Inside a vacuum oven, trays of goods lie on two shelves; at 300 ovens that makes 600 shelves a year. Each takes one tray of 260 x 380 mm with 80 N of goods. Allow 100 N with the tray.

The shelf joins two upright aluminium rack sides, 420 mm deep, whose inner faces are 293 mm apart. Seen from the middle of the shelf's top face, their 3.1 mm holes lie 12 mm down, at mid-depth and 180 mm to the front and rear. The rack sides bring the heat up from the chamber floor. At 1 mbar air carries hardly any, so it must reach the tray by contact.

The shelves stand 140 mm apart and goods are up to 110 mm high, so nothing may hang more than 30 mm below the top face. Service is at up to 200 °C in vacuum, with water vapour, and users wipe the surfaces with alcohol.

Heat has to pass from the rack sides into the shelf and on into the tray, all by contact. That calls for aluminium and for a plain top without holes. The shelf is 2 mm 5052-H32, laser cut and braked with a 3 mm inside radius. It is left bare, as paint would give off gas in vacuum.

Both long edges turn down 21 mm. Each flange lies flat against its rack side over the full 420 mm, which gives the heat a broad path and holds three 3.1 mm rivet holes. Turned down, the flanges also leave the top open, so a tray slides on and off. They stay within the 30 mm allowed.

The flat top is 293 - 2 x 5 = 283 mm wide between the bends, enough for the 260 mm tray.

If all 100 N lay along the middle line, the sheet would see 100 x 293 / 4 / (420 x 2² / 6) = 26 MPa. That is far below what this alloy bears, so it needs no ribs.

The model, in CadQuery:

```python
"""Shelf."""

import cadquery as cq

RACK_W = 297
RACK_L = 420
RACK_T = 2
SHELF_LIP = 21
RIVET_HOLE = 3.1
RIVET_DROP = 12
RIVET_Y = (-180, 0, 180)

side = RACK_W / 2 - 1.5 * RACK_T  # mid-line of the lips
r = 3  # inside radius of the folds

# Sheet folded square
inside = (
    cq.Workplane("XY")
    .workplane(offset=-SHELF_LIP)
    .rect(2 * side - RACK_T, RACK_L)
    .extrude(SHELF_LIP - RACK_T)
    .edges("|Y and >Z")
    .fillet(r)
)
shelf = (
    cq.Workplane("XY")
    .workplane(offset=-SHELF_LIP)
    .rect(2 * side + RACK_T, RACK_L)
    .extrude(SHELF_LIP)
    .edges("|Y and >Z")
    .fillet(r + RACK_T)
    .cut(inside)
)

rivet_holes = (
    cq.Workplane("YZ")
    .pushPoints([(y, -RIVET_DROP) for y in RIVET_Y])
    .circle(RIVET_HOLE / 2)
    .extrude(RACK_W, both=True)
)

result = shelf.cut(rivet_holes)
```
